I need a propeller for a 33.5 g quadcopter, turning anticlockwise seen from above and lifting upward. Two go on each aircraft, so 8,000 a year plus spares.

It should give 0.25 N at about 45,000 rpm from a motor with 1.7 mN m of lasting torque, and hover efficiently at 0.08 N.

Datum: the motor's top face, 3.4 mm across, on which the propeller sits. A smooth steel shaft, 1.01 mm across, stands 4.5 mm above it. There is no thread or nut. Trainees push the propeller on and pull it off by hand, yet it must not fly off. The motor's domed cap, 10.5 mm across, begins 0.8 mm below the datum.

The next propeller's axis is 38 mm away, with an equal disc. A plate beside the disc lies 6.5 mm above the datum. Expect floor strikes on most flights.

Floor strikes call for a tough plastic, and the volume for a mould: PA6, unfilled. It fills thin blades and bends before it breaks.

The diameter is 35 mm, which leaves 3 mm to the next disc; a larger disc hovers on less power. Three blades have a pitch of about 20 to 24 mm from 7 mm radius outward. They are 0.7 mm thick near the hub and 0.6 mm further out. At 45,000 rpm a blade of about 0.06 g, centred near 10 mm radius, pulls with roughly 13 N. Over 4 mm² at the root that is about 3 MPa.

The hub is 7 mm across and 4.5 mm high, cored from below round a 3 mm boss so that no section is thick enough to sink.

A moulded 1 mm bore varies too much for a plain press fit. Three flat ribs on a 0.92 mm circle crush to suit the shaft over the top 2.5 mm. Below them a cone opening to 1.3 mm guides the shaft in. Push-on and holding forces need testing.

The part in CadQuery (millimetres):

```python
"""Propeller CCW."""

import math
import cadquery as cq

SHAFT_D = 1
PROP_D, BLADES, HUB_D, HUB_H, HUB_EDGE, DRAFT = 35, 3, 7, 4.5, 0.3, 0.5
HUB_WALL, HUB_BOSS_D, HUB_ROOF, HUB_GRIP, HUB_MOUTH_D = 1, 3, 1.1, 2.5, 1.3
HUB_RIBS, HUB_RIBS_D = 3, 0.92  # flat crush ribs in the bore, and the circle inside them
BLADE_EDGE = 0.25
BLADE_FOIL = [(0, 0), (0.1, 0.6), (0.2, 0.85), (0.4, 1), (0.7, 1), (0.85, 0.95), (0.95, 0.6), (1, 0)]
BLADE_ROWS = [
    (1.2, 2.6, 3.3, -1.3, 0.7, 0.1, 0.8),
    (3.9, 4.1, 3.8, -1.5, 0.8, 0.3, 0.7),
    (6.6, 5.0, 4.1, -1.6, 1.0, 0.4, 0.6),
    (9.3, 5.3, 4.0, -1.8, 1.3, 0.4, 0.6),
    (12.0, 5.0, 3.8, -2.0, 1.6, 0.3, 0.6),
    (14.8, 4.0, 3.5, -2.1, 1.9, 0.2, 0.6),
    (17.6, 2.0, 3.1, -2.3, 2.3, 0.1, 0.6),
]


def turned(profile):
    """A solid of revolution about z from corners (radius, height)."""
    return cq.Workplane("XZ").polyline(profile).close().revolve(360, (0, 0, 0), (0, 1, 0))


def blade_line(row, side=0):
    """One section from its trailing to its leading edge: the camber line, or with side 1 or -1 its upper or lower face."""
    _, lead_y, lead_z, trail_y, trail_z, camber, thickness = row
    chord, rise = lead_y - trail_y, lead_z - trail_z
    half = lambda t, share: (BLADE_EDGE + share * (thickness - BLADE_EDGE)) / 2 * math.hypot(1, (rise + 4 * camber * (1 - 2 * t)) / chord)
    return [(trail_y + t * chord, trail_z + t * rise + 4 * camber * t * (1 - t) + side * half(t, share)) for t, share in BLADE_FOIL]


lean = math.tan(math.radians(DRAFT))
sections = []
for row in BLADE_ROWS:
    upper, lower = blade_line(row, 1), blade_line(row, -1)
    section = (
        cq.Workplane("YZ", origin=(row[0], 0, 0))
        .spline(lower)
        .lineTo(*upper[-1])
        .spline(upper[::-1])
        .close()
    )
    sections.append(section.val())
blade = cq.Workplane(obj=cq.Solid.makeLoft(sections)).intersect(
    cq.Workplane("XY").cylinder(3 * HUB_H, PROP_D / 2)
)

propeller = cq.Workplane("XY").circle(HUB_D / 2).extrude(HUB_H).faces(">Z").edges().fillet(HUB_EDGE)
for i in range(BLADES):
    propeller = propeller.union(blade.rotate((0, 0, 0), (0, 0, 1), i * 360 / BLADES))
on_hub = lambda edge: all(abs(math.hypot(edge.positionAt(t).x, edge.positionAt(t).y) - HUB_D / 2) < 0.01 for t in (0, 0.5, 1))
propeller = propeller.edges().filter(lambda edge: edge.geomType() == "BSPLINE" and on_hub(edge)).fillet(HUB_EDGE)

# The hub is cored from below round the boss that grips the shaft
deep = HUB_H - HUB_ROOF
core = turned([(HUB_BOSS_D / 2 - deep * lean, 0), (HUB_D / 2 - HUB_WALL + deep * lean, 0), (HUB_D / 2 - HUB_WALL, deep), (HUB_BOSS_D / 2, deep)])
propeller = propeller.cut(core.faces(">Z").edges().fillet(HUB_EDGE))

# A long lead-in below the grip, for a 1 mm motor shaft: it goes on and off between finger and thumb
# The ribs centre the shaft, and keep their grip where the moulded bore comes out wide
bore = (
    cq.Workplane("XY")
    .circle(SHAFT_D / 2)
    .extrude(HUB_H)
    .intersect(cq.Workplane("XY").polygon(HUB_RIBS, HUB_RIBS_D / math.cos(math.pi / HUB_RIBS)).extrude(HUB_H))
)
mouth = cq.Workplane(obj=cq.Solid.makeCone(HUB_MOUTH_D / 2, HUB_RIBS_D / 2, HUB_H - HUB_GRIP))
propeller = propeller.cut(bore).cut(mouth)

result = propeller
```
